- Lifts filtered pool water straight up through a round shroud: about 16 m³/h at 2,800 rpm, anticlockwise seen from above.
- Datum: 0.2 mm above the lower end of the shaft's flat, z 0, upward along the shaft.
- Shaft: 8 mm, with a flat leaving 7 mm, ending at z 16. An M4 thread in its end takes a screw with an 8 mm head.
- Shroud: bore 58.5 mm at z 0, widening to 59.0 mm at z 19. Water enters from the sides below z -4.
- A fixed grille starts at z 30.
- Torque: 0.22 N m rated, 0.5 N m peak.
- Chlorinated or salt water to 35 °C, with fine grit. The clearance to the shroud must not change as the part soaks.
- 30,000 a year.

Flow sets the pitch. With a lead of 62 mm, 2,800 rpm moves water at up to 2.9 m/s. Between a 15.2 mm hub and 56.4 mm tips the annulus is 2,317 mm², which gives 24 m³/h without slip. The 16 m³/h asked for is two thirds of that.

The tips clear the shroud by 1.0 to 1.3 mm. PBT-GF30 takes up little water, so the gap stays as moulded, and its glass fibre keeps the blades stiff.

Three blades sweep 88 degrees each. That leaves 32 degrees between them seen from above, so none overlaps the next and the part leaves a two-part mould without turning. The mould parts along the middle of each blade, and the hub is drafted upward above the blades and downward below them.

The bore has the shaft's flat over 16 mm and carries the torque. Above it, 3 mm of hub lies under the screw's head.

The model, in CadQuery:

```python
"""Impeller. About 16 m3/h at 2800 rpm, anticlockwise seen from above"""

import math
import cadquery as cq

DRAFT = 0.6
CLEAR = {2.9: 3.2, 3.5: 3.9, 4.2: 4.6, 3: 3.4, 4: 4.5}
SHUT_OFF = 4  # degrees by which the mould's faces lean from the pull, where its halves shut on each other at a blade's upper edge; twice that outside the tip
SHAFT_D = 8
SHAFT_FLAT = 7
IMPELLER_D = 56.4
IMPELLER_H = 19
IMPELLER_BORE = 16
IMPELLER_LEAD = 62
IMPELLER_BLADES = 3
BLADE_SWEEP = 88


def tan(degrees):
    return math.tan(math.radians(degrees))


def polar(radius, degrees):
    return radius * math.cos(math.radians(degrees)), radius * math.sin(math.radians(degrees))


def turned(profile, angle=360):
    """An outline (radius, z) revolved about z."""
    return cq.Workplane("XZ").polyline(profile).close().revolve(angle, (0, 0), (0, 1))


def rod(d, z0, z1, draft=0.0):
    return turned([(0, z0), (d / 2, z0), (d / 2 - abs(z1 - z0) * tan(draft), z1), (0, z1)])


def sector(r0, r1, z0, z1, a0, a1):
    return turned([(r0, z0), (r1, z0), (r1, z1), (r0, z1)], a1 - a0).rotate((0, 0, 0), (0, 0, 1), a0)


def flatted(z0, z1, play=0.0, draft=0.0):
    """A motor shaft of 8 with its flat of 7, or a bore for it."""
    flat = SHAFT_FLAT - (SHAFT_D - play) / 2
    block = (
        cq.Workplane("YZ")
        .polyline([(-6, z0), (flat, z0), (flat - abs(z1 - z0) * tan(draft), z1), (-6, z1)])
        .close()
        .extrude(6, both=True)
    )
    return rod(SHAFT_D + play, z0, z1, draft).intersect(block)


def impeller_ramp(low, high):
    """A left-handed helical ramp between two heights over the blade's middle surface."""
    start, height = -BLADE_SWEEP / 2 - 25, (BLADE_SWEEP + 70) * IMPELLER_LEAD / 360
    a0, a1 = start - high * 360 / IMPELLER_LEAD, start - low * 360 / IMPELLER_LEAD
    return (
        cq.Workplane("XY")
        .moveTo(*polar(5, a0))
        .lineTo(*polar(33, a0))
        .threePointArc(polar(33, (a0 + a1) / 2), polar(33, a1))
        .lineTo(*polar(5, a1))
        .threePointArc(polar(5, (a0 + a1) / 2), polar(5, a0))
        .close()
        .twistExtrude(height, BLADE_SWEEP + 70)
        .translate((0, 0, IMPELLER_H / 2 + start * IMPELLER_LEAD / 360))
        .mirror("XZ")
    )


def around(body):
    """The body's copies, one for each blade."""
    return [body.rotate((0, 0, 0), (0, 0, 1), 60 + k * 360 / IMPELLER_BLADES) for k in range(IMPELLER_BLADES)]


def under_blades():
    """The room under each blade. It widens downward, outside the tip and from the upper edge, and runs out beyond the lower edge."""
    half, edge = BLADE_SWEEP / 2, (IMPELLER_H + BLADE_SWEEP * IMPELLER_LEAD / 360) / 2
    tip = IMPELLER_D / 2 + 1
    cone = turned(
        [(6, -1), (tip + 23 * tan(2 * SHUT_OFF), -1), (tip, 22), (6, 22)], BLADE_SWEEP + 28
    ).rotate((0, 0, 0), (0, 0, 1), -half - 14)
    beyond = (
        cq.Workplane("XY")
        .box(40, 20, 35, centered=False)
        .translate((0, -20, -25))
        .rotate((0, 0, 0), (1, 0, 0), -SHUT_OFF)
        .translate((0, 0, edge))
        .rotate((0, 0, 0), (0, 0, 1), -half)
    )
    return around(impeller_ramp(-22, 0).intersect(cone).cut(beyond))


rooms = under_blades()
impeller = rod(15.2, 0, IMPELLER_H, DRAFT)
for room in rooms:
    impeller = impeller.cut(room)

# under each blade the hub is drafted the other way
for room in rooms:
    impeller = impeller.union(rod(14.7, 0, IMPELLER_H, -DRAFT).intersect(room))

blade = impeller_ramp(-1.1, 1.1).intersect(
    sector(6, IMPELLER_D / 2, -1, 22, -BLADE_SWEEP / 2, BLADE_SWEEP / 2)
)
for turned_blade in around(blade):
    impeller = impeller.union(turned_blade)

result = (
    impeller
    .cut(flatted(IMPELLER_BORE, 0, 0.02, -DRAFT))
    .cut(rod(CLEAR[4], 0, 20))
    .cut(rod(SHAFT_D + 1, 0, 1, 45))
)
```
